The forearm of a lifting arm hangs from an upright spindle, and this piece joins the two. The spindle has a 69.9 mm seat that ends below in a 76 mm collar. The collar's upper face lies 19 mm under the fixed bearing housing, which is 95 mm across. The piece is welded to the spindle above and below, and must not drop off even if a weld cracks.

Under it come a 6 mm brake disc and the forearm's plate, which has six M8 threads on a 164 mm circle, the first at 0°. A 39.75 mm spigot under the spindle's collar centres that plate in its 40 mm bore. Brake parts reach in to a radius of 94 mm. An end-stop peg with a 15.8 mm spigot, 10 long, is welded in at radius 70, at 270°.

Load: 1.4 kN hanging and 1.7 kN·m of bending. 120 a year.

The hub is a ring laid on the spindle's collar. Its 70 mm bore is smaller than the 76 mm collar, so the forearm hangs on steel and not on the weld alone.

It is cut from 15 mm S355, which leaves 4 mm under the housing. That is too little for an ordinary fillet, so the bore has a 4 mm bevel on top: the weld sinks into it and needs to rise only a little.

At 185 mm outside, the rim ends at 92.5, just inside the brake's 94. Bending loads the worst screw with 2 × 1.7 kN·m / (6 × 0.082 m) = 6.9 kN, which suits M8 in 9 mm holes.

A 16 mm hole takes the peg, midway between two screws. After laser cutting, bore, bevel and screw holes are finished in one holding, so the screw circle is true to the bore. The screws have 1 mm of play in their holes and do not centre the forearm; the spindle's spigot does that.

CAD program (build123d, mm):

```python
"""Elbow hub."""

import math
from build123d import *

EDGE_BREAK = 0.5
CLEAR = {4: 4.5, 5: 5.5, 6: 6.6, 8: 9, 10: 11, 16: 18}
DISH_T = 15
ELBOW_FLANGE_D, ELBOW_PCD, ELBOW_BOLTS = 185, 164, 6
ELBOW_HUB_D = 70
HUB_BEVEL = 4
ELBOW_PEG_R = 70
PEG_HOLE = 16
ELBOW_CALIPER_TURN = 90


def around(pcd, count, start=0):
    """Points on a pitch circle."""
    return [(pcd / 2 * math.cos(a), pcd / 2 * math.sin(a)) for a in (math.radians(start + 360 * k / count) for k in range(count))]


ELBOW_HOLES = around(ELBOW_PCD, ELBOW_BOLTS)
ELBOW_PEG = around(2 * ELBOW_PEG_R, 1, ELBOW_CALIPER_TURN + 180)[0]


def contour(section):
    """Radius and height round a turned section, given as (diameter, height) or (diameter, height, chamfer)."""
    spots, points = [Vector(d / 2, z) for d, z, *_ in section], []
    for k, (spot, corner) in enumerate(zip(spots, section)):
        sides = (spots[k - 1], spots[(k + 1) % len(spots)])
        points += [spot + (side - spot).normalized() * corner[2] for side in sides] if len(corner) > 2 else [spot]
    return [(p.X, p.Y) for p in points]


def half_section(section):
    with BuildSketch(Plane.XZ) as sketch:
        with BuildLine():
            Polyline(contour(section), close=True)
        make_face()
    return sketch.sketch


ELBOW_HUB = [(ELBOW_HUB_D, 0, EDGE_BREAK), (ELBOW_FLANGE_D, 0), (ELBOW_FLANGE_D, DISH_T), (ELBOW_HUB_D, DISH_T, HUB_BEVEL)]

with BuildPart() as part:
    revolve(half_section(ELBOW_HUB), Axis.Z)
    with Locations(*ELBOW_HOLES):
        Hole(CLEAR[8] / 2)
    with Locations(ELBOW_PEG):
        Hole(PEG_HOLE / 2)

result = part.part
```
